- Output gear of a robot motor, fixed in the end of its shaft. Datum: the shaft's end face, gearbox side plus, mm.
- Mates with a wheel whose face runs from 3 to 17. Pinion data: 10 teeth, normal module 1.25, 20° pressure angle, 20° left-hand helix, profile shift 0.3.
- Shaft: a ground socket, 14.00 diameter and 21 deep, in a 20 mm steel land. Its mouth has a 0.5 chamfer and the last 1.5 at its floor is relieved, so 19 of its length grips.
- Free room ahead of the shaft: 29.
- Peak torque 15 N·m, reversing; at the mesh's middle (10) 2,750 N across and 930 N along the axis.
- Runs at up to 4,000 rpm in gear oil.
- 3,000 a year. No gear grinder or hone is available.

The teeth need a hard skin over a tough core, so the steel is 16MnCr5, case hardened. The root is only 10.9 mm across, too slim to weaken with a neck or a run-out groove. The hob therefore passes through the whole 41 mm, and the rear 21 mm is ground to a 14.04 mm shank made of ten tooth lands.

Pressed 0.04 mm tight, about 410 mm² of lands at some 150 MPa and friction 0.15 hold roughly 60 N·m, four times the peak. Counting only the core below the roots, the bending stress at the socket is at most (2,750 × 10 + 930 × 6.65) / 128 mm³ = 263 MPa.

The tips are 16.3 mm across, slightly shortened to keep a 0.8 mm land that the case doesn't harden through. They taper to the shank over 2 mm, so full teeth run from 2 to 19.5 and cover the wheel. The flanks stay as hardened. A centre in each end serves hobbing and grinding.

CAD program (build123d, mm):

```python
"""Pinion. The tips taper down to a shank that is thicker than the root, so there is no neck or shoulder. The hob runs on through the shank, whose ten lands are pressed into the shaft."""

from math import acos, atan, cos, degrees, pi, radians, sin, tan
from build123d import *

PINION_TIGHT = 0.04
TEETH, MODULE, HELIX, SHIFT, PRESSURE = 10, 1.25, -20, 0.3, 20
TIP_D, TIP_CHAMFER, PINION_L, PINION_TAPER_L, PINION_FOOT_R = 16.3, 0.5, 20, 2, 2  # the tips are shortened to a land of 0.8, three times the case's depth
PITCH_D = TEETH * MODULE / cos(radians(HELIX))
ROOT_D = PITCH_D - 2 * MODULE * (1.25 - SHIFT)
SHANK_D = 14
SHANK_L = 21
CENTRE_D, CENTRE_PILOT_D = 4.2, 2


def polar(r, angle):
    return r * cos(radians(angle)), r * sin(radians(angle))


def turned(points, radii=None):
    """A solid of revolution about Z from (radius, z) corners; radii rounds corners by their number."""
    with BuildPart() as part:
        with BuildSketch(Plane.XZ) as section:
            with BuildLine():
                Polyline(*points, close=True)
            make_face()
            for k, r in (radii or {}).items():
                fillet(section.vertices().sort_by_distance((*points[k], 0))[0], r)
        revolve(axis=Axis.Z)
    return part.part


def centre_hole():
    """A DIN 332 centre, from z = 0 toward +Z."""
    cone = (CENTRE_D - CENTRE_PILOT_D) / 2 / tan(radians(30))
    return turned([(0, 0), (CENTRE_D / 2, 0), (CENTRE_PILOT_D / 2, cone), (CENTRE_PILOT_D / 2, 4), (0, 4 + CENTRE_PILOT_D / 2 / tan(radians(70)))])


def pinion_section():
    """The transverse section of the involute teeth."""
    angle = atan(tan(radians(PRESSURE)) / cos(radians(HELIX)))
    base = PITCH_D / 2 * cos(angle)
    at_base = (pi / 2 + 2 * SHIFT * tan(radians(PRESSURE))) / TEETH + tan(angle) - angle
    tip = TIP_D / 2 + 0.1  # the blank's rim trims the tips
    radii = [base + (tip - base) * (k / 5) ** 1.5 for k in range(6)]
    flank = [(r, degrees(at_base - tan(acos(base / r)) + acos(base / r))) for r in radii]
    foot, pitch = flank[0][1], 360 / TEETH
    with BuildSketch() as sketch:
        with BuildLine():
            for k in range(TEETH):
                a = k * pitch
                Spline(*[polar(r, a - half) for r, half in flank])
                Line(polar(tip, a - flank[-1][1]), polar(tip, a + flank[-1][1]))
                Spline(*[polar(r, a + half) for r, half in flank])
                root = [polar(ROOT_D / 2, a + turn) for turn in (foot, pitch / 2, pitch - foot)]
                Line(polar(base, a + foot), root[0])
                ThreePointArc(*root)
                Line(root[2], polar(base, a + pitch - foot))
        make_face()
        fillet([v for v in sketch.vertices() if Vector(v).length < ROOT_D / 2 + 0.01], 0.38 * MODULE)
    return sketch.sketch.face()


length, shank, tip = SHANK_L + PINION_L, (SHANK_D + PINION_TIGHT) / 2, TIP_D / 2
twist = degrees(length * tan(radians(HELIX)) / (PITCH_D / 2))
teeth = Solid.extrude_linear_with_rotation(pinion_section(), (0, 0, 0), (0, 0, length), twist)
with BuildPart() as part:
    add(turned([(0, -SHANK_L), (shank - 0.4, -SHANK_L), (shank, 1 - SHANK_L), (shank, 0), (tip, PINION_TAPER_L), (tip, PINION_L - TIP_CHAMFER),
                (tip - TIP_CHAMFER, PINION_L), (0, PINION_L)], {3: PINION_FOOT_R}))
    with Locations((0, 0, -SHANK_L)):
        add(teeth, mode=Mode.INTERSECT)
    with Locations((0, 0, -SHANK_L), Location((0, 0, PINION_L), (180, 0, 0))):
        add(centre_hole(), mode=Mode.SUBTRACT)

result = part.part
```
